Two AAA cells lie side by side in a toy, head to tail. At one end of the bay a single piece joins the plus pole of one to the minus end of the other.

Datum: midway between the cell axes, on the bay's end wall.
- Cell axes 5.5 mm to each side. The plus pole is 3.7 mm across and stands 1.2 mm out of the cell.
- The minus end is reached through a coil spring, 5.4 mm outside and 4.4 mm inside, soldered to this piece and needing to be centred.
- The piece slides into a plastic slot from 5.8 mm below the axes to a roof 5.5 mm above. The slot is 20.6 mm wide at its mouth and closes to 20.35 mm wide and 0.4 mm deep at the roof. Its front lips, 1.4 mm thick, cover 1 mm of each edge.
- Each cell presses with about 4 N. Current is 0.14 A, or 0.5 A with the motor stalled.
- It must stay in when the cells are changed.
- 100,000 a year.

A flat plate, 20.2 by 10.6 mm, fills the slot with 0.2 mm of play at each side at the mouth and about 0.08 mm at the roof. The slot closes to 0.4 mm, so the strip is 0.4 mm thick. Mild steel DC01 is enough because the coil does the springing. Nickel plating keeps the contact faces clean and takes solder.

At the plus pole a dimple stands 0.8 mm proud with a 3 mm flat top, so the pole touches it before the cell's shoulder can meet the slot's lips. At the other cell a 4.2 mm wide tongue is bent out of the plate. It enters the coil's 4.4 mm bore and centres it for soldering.

A barb on each edge bites about 0.2 mm into the slot's wall and keeps the plate in when the cells come out. A progressive die cuts, presses and bends all this from strip.

The part in FreeCAD (millimetres):

```python
"""Bridge contact."""

import FreeCAD as App
import Part
from FreeCAD import Vector

CELL_PITCH = 11
STRIP, CONTACT_WIDTH, CONTACT_HALF, DIMPLE_D, DIMPLE = 0.4, 9.2, 5.3, 3, 0.8  # contacts
TONGUE = (4.2, 2.6)
TOOTH = [(0, -3.3), (0.4, -3.2), (0.4, -2.7), (0, -0.8)]
CONTACT_RADIUS = 0.6
BRIDGE_CONTACT = (CONTACT_WIDTH + CELL_PITCH, [CELL_PITCH / 2], [-CELL_PITCH / 2])


def block(x, y, z):
    return Part.makeBox(x[1] - x[0], y[1] - y[0], z[1] - z[0], Vector(x[0], y[0], z[0]))


def about(middle, size):
    return middle - size / 2, middle + size / 2


def prism(points, z0, z1):
    """Extrudes the polygon from z0 to z1."""
    corners = [Vector(x, y, z0) for x, y in points]
    return Part.Face(Part.makePolygon(corners + corners[:1])).extrude(Vector(0, 0, z1 - z0))


def contact_plate(width, dimples, tongues):
    """A battery contact, its back on z = 0 and y toward the roof of the bay: dimples for plus poles, tongues for springs."""
    plate = block(about(0, width), (-CONTACT_HALF, CONTACT_HALF), (0, STRIP))
    plate = plate.makeFillet(CONTACT_RADIUS, [e for e in plate.Edges if e.BoundBox.ZLength > STRIP / 2])
    for side in (-1, 1):  # a barb on each edge bites 0.2 mm into the slot's wall
        plate = plate.fuse(prism([(side * (width / 2 + out), y) for out, y in TOOTH][::side], 0, STRIP))
    for x in dimples:
        r = DIMPLE_D / 2
        plate = plate.fuse(Part.makeCone(r + DIMPLE, r, DIMPLE, Vector(x, 0, STRIP)))
        plate = plate.cut(Part.makeCone(r + DIMPLE, r, DIMPLE, Vector(x, 0, 0)))
    for x in tongues:
        plate = plate.cut(block(about(x, TONGUE[0]), (-STRIP / 2, TONGUE[1]), (0, STRIP)))
        plate = plate.fuse(block(about(x, TONGUE[0]), about(0, STRIP), (0, TONGUE[1] + STRIP / 2)))
    return plate.removeSplitter()


result = contact_plate(*BRIDGE_CONTACT)
Part.show(result)
```
